This tray closes the tub of a pipette-tip box and backs a removable plate that holds 96 tips. Datum: centre of the tub's bench face, z up, x the short way, mm.

- Tub: rim top at z 37.1, 82.1 x 119.6 outside, with a lip 1.2 deep; the wall below it is at y ±59. Each corner is cut away down to z 33.9, from 3.8 inside the line of the plate's corner cut, widening to 5 inside it at the rim top. Props at y 0 and ±36 end at z 31.1. From x −41 to −45 its hinge ears reach z 30.7. A keeper 18.4 wide stands on the +x side, outward from x 41.5, up to z 40.
- Plate: 82.1 x 119.6 x 1.2, underside at z 38.3, corners cut by 7.2. Fingertips must hook under them. Two legs at x 0, 10 wide, outer face y ±56, bend inward; their barbs reach y ±57.1 at z 30.4.
- Lid: rim 87.5 x 125 outside, 1 thick, lands at z 34.5. Keep dust out there.
- Tips, 4.8 thick, pass through, 8 x 12 at pitch 9.

Any row of twelve takes 120 N and may sink 0.5. Steam at 121 °C. Yearly need: 2 million.

Stiffness under a row of tips decides this piece. A 1.2 mm floor backs the plate, except at the finger corners. Seven ribs, 0.9 mm thick and 6 mm deep, run between the tip rows, and three cross ribs stand on the tub's props. The floor's holes are 6 mm, opened to 7 mm on top to guide the tip points.

PP is injection moulded, for the steam and the snaps. Two catches on each short end reach 0.6 mm under the tub's lip. A window above each lets the tool form it without a slide.

Outside, a step takes the lid's rim, and an upstand 5.5 mm high behind it bars dust. The band ends at z 31, clear of the hinge ears, and a 19 mm gap clears the keeper. Slots with funnelled mouths take the plate's legs, whose barbs spring 0.8 mm under a lip. At each corner, rim and floor drop 3.2 mm below the plate for a fingertip, which leaves only 0.6 mm of upstand there.

The model, in CadQuery:

```python
"""Frame."""

from math import radians, tan
import cadquery as cq


def slope(height, angle=1):
    return height * tan(radians(angle))


ROWS, COLUMNS, PITCH = 8, 12, 9  # pitch 9 of multichannel pipettes
RACK_W, RACK_L, RACK_R = 87.5, 125, 4.5
BAND_Z = 31
SEAT_Z = 34.5
DECK_Z = 39.5
RIM_Z = 40
STEP_Z = 41.5
WALL, THIN, PLAY, DRAFT, RIB_DRAFT = 1.2, 1, 0.3, 1, 0.6
LAND = 0.3
ARM_PLAY = 0.2
SLACK = 0.1
ROOT_R, LEAD = 0.3, 0.5  # inside corners and lead-ins
FLOOR_Z = DECK_Z - WALL
SKIRT_IN = THIN + PLAY
RECESS_IN = SKIRT_IN + 1.1
GAP_W = 19
FLOOR_HOLE, RIB_T, RIB_H = 6, 0.9, 6
BARB_X, BARB_W, BARB_H, BARB_CATCH, WINDOW = 20, 10, 1.8, 0.6, 1.6
SCOOP_H, SCOOP_IN, SCOOP_DRAFT = 3.2, 3, 20  # finger room under the deck's cut corners
BASE_H = FLOOR_Z - WALL
LIP_Z, LIP_IN = BASE_H - WALL, RECESS_IN + PLAY
RIB_Z, BARB_Z = BASE_H - RIB_H, LIP_Z - PLAY
DIVIDERS = 3
DIVIDER_PITCH = 4 * PITCH
DECK_W, DECK_L = RACK_W - 2 * (RECESS_IN + PLAY), RACK_L - 2 * (RECESS_IN + PLAY)
DECK_CUT = 7.2
NOTCH_W = 14
NOTCH_Y = 56
CUT_X, CUT_Y = (DECK_W - DECK_CUT) / 2, (DECK_L - DECK_CUT) / 2
LEG_W = 10
LEG_SLOT = 2.6
SLOT_LEAD = 0.7
SLOT_Y = NOTCH_Y + ARM_PLAY


def block(w, l, z0, z1, taper=DRAFT, r=0, at=(0, 0)):
    """A drafted block, w x l at z0, that narrows toward z1."""
    inset = slope(abs(z1 - z0), taper)
    start = cq.Sketch().rect(w, l)
    end = cq.Sketch().rect(w - 2 * inset, l - 2 * inset)
    if r:
        start = start.vertices().fillet(r).reset()
        end = end.vertices().fillet(r - inset).reset()
    return (
        cq.Workplane("XY", origin=(at[0], at[1], z0))
        .placeSketch(start, end.moved(cq.Location(cq.Vector(0, 0, z1 - z0))))
        .loft(ruled=True)
    )


def outline(inset, z0, z1, taper=DRAFT, r=RACK_R):
    """The rack's outline, set in by inset at z0."""
    return block(RACK_W - 2 * inset, RACK_L - 2 * inset, z0, z1, taper, r - inset)


def array(part, dx, dy, nx, ny):
    """Copies of a part on a centred grid."""
    shape = part.val()
    return cq.Workplane("XY").rarray(dx, dy, nx, ny).eachpoint(lambda loc: shape.moved(loc))


def ends(part):
    """The part at both short ends, each with its x pointing outward."""
    turned = part.rotate((0, 0, 0), (0, 0, 1), 90)
    return turned.union(turned.rotate((0, 0, 0), (0, 0, 1), 180))


def pair(part):
    """The part at both barbs of an end."""
    return part.translate((0, BARB_X, 0)).mirror("XZ", union=True)


def scoops(wall=0):
    """The finger room at the deck's cut corners, grown by wall."""
    size = 30
    start = -SCOOP_IN - slope(wall, 45 - SCOOP_DRAFT / 2)  # keeps the wall even on the slope
    scoop = block(size, size, FLOOR_Z - SCOOP_H - wall, STEP_Z, -SCOOP_DRAFT, at=(start + size / 2, 0))
    return (
        scoop.rotate((0, 0, 0), (0, 0, 1), 45)
        .translate((CUT_X, CUT_Y, 0))
        .mirror("YZ", union=True)
        .mirror("XZ", union=True)
    )


def frame_hollow():
    hollow = outline(WALL, BAND_Z, SEAT_Z - WALL).faces(">Z").edges().fillet(ROOT_R)
    hollow = hollow.union(outline(RECESS_IN, SEAT_Z - WALL, BASE_H))
    # Ribs between the rows
    rib = block(RIB_T, COLUMNS * PITCH - 2, BASE_H, RIB_Z, RIB_DRAFT)
    hollow = hollow.cut(array(rib, PITCH, PITCH, ROWS - 1, 1))
    # Cross ribs, which lie full length on the base's dividers
    rib = block(ROWS * PITCH + 2, RIB_T, BASE_H, RIB_Z, RIB_DRAFT)
    hollow = hollow.cut(array(rib, DIVIDER_PITCH, DIVIDER_PITCH, 1, DIVIDERS))
    hollow = hollow.faces(">Z").edges().fillet(ROOT_R)
    return hollow.cut(scoops(WALL))


def frame_openings():
    """The gap for the latch, a window over each barb and a slot for each leg of the deck."""
    openings = block(2 * RECESS_IN + THIN, GAP_W, BAND_Z, RIM_Z, -DRAFT, at=(RACK_W / 2, 0))
    for w, z, taper in ((LEG_SLOT, BASE_H, DRAFT), (LEG_SLOT / 2, FLOOR_Z - SLOT_LEAD, 45)):  # slot and funnel
        openings = openings.union(ends(block(w, LEG_W + 2 * PLAY, z, FLOOR_Z, -taper, at=(SLOT_Y - w / 2, 0))))
    window = block(WINDOW, BARB_W, BARB_Z, FLOOR_Z, -DRAFT, at=(RACK_L / 2 - RECESS_IN - WINDOW / 2 - 0.05, 0))
    return openings.union(ends(pair(window)))


wall, barb, top = RACK_L / 2 - RECESS_IN + SLACK, RACK_L / 2 - LIP_IN - BARB_CATCH, BARB_Z
frame = (
    outline(0, BAND_Z, SEAT_Z)
    .union(outline(SKIRT_IN, SEAT_Z, RIM_Z, 2 * DRAFT))
    .cut(outline(RECESS_IN, FLOOR_Z, RIM_Z, -DRAFT))
)
rim = frame.faces(">Z").val().innerWires()
frame = frame.newObject(rim).edges().chamfer(PLAY)  # leads the deck in
frame = frame.cut(scoops()).cut(frame_hollow())

# A lip for each leg of the deck, and barbs that snap under the base's lip
lip = block(RIB_T, NOTCH_W, BASE_H, RIB_Z, RIB_DRAFT, at=(SLOT_Y + RIB_T / 2, 0))
catch = (
    cq.Workplane("XZ")
    .polyline([(wall, top), (barb, top), (barb, top - LAND), (wall, top - BARB_H)])
    .close()
    .extrude(BARB_W, both=True)
    .intersect(block(RACK_L, BARB_W, top, BAND_Z, RIB_DRAFT))
)
frame = frame.union(ends(lip)).union(ends(pair(catch))).cut(frame_openings())

# Funnels for the tips' points
funnel = cq.Workplane(
    obj=cq.Solid.makeCone(FLOOR_HOLE / 2, FLOOR_HOLE / 2 + LEAD, WALL, pnt=cq.Vector(0, 0, BASE_H))
)
result = frame.cut(array(funnel, PITCH, PITCH, ROWS, COLUMNS))
```
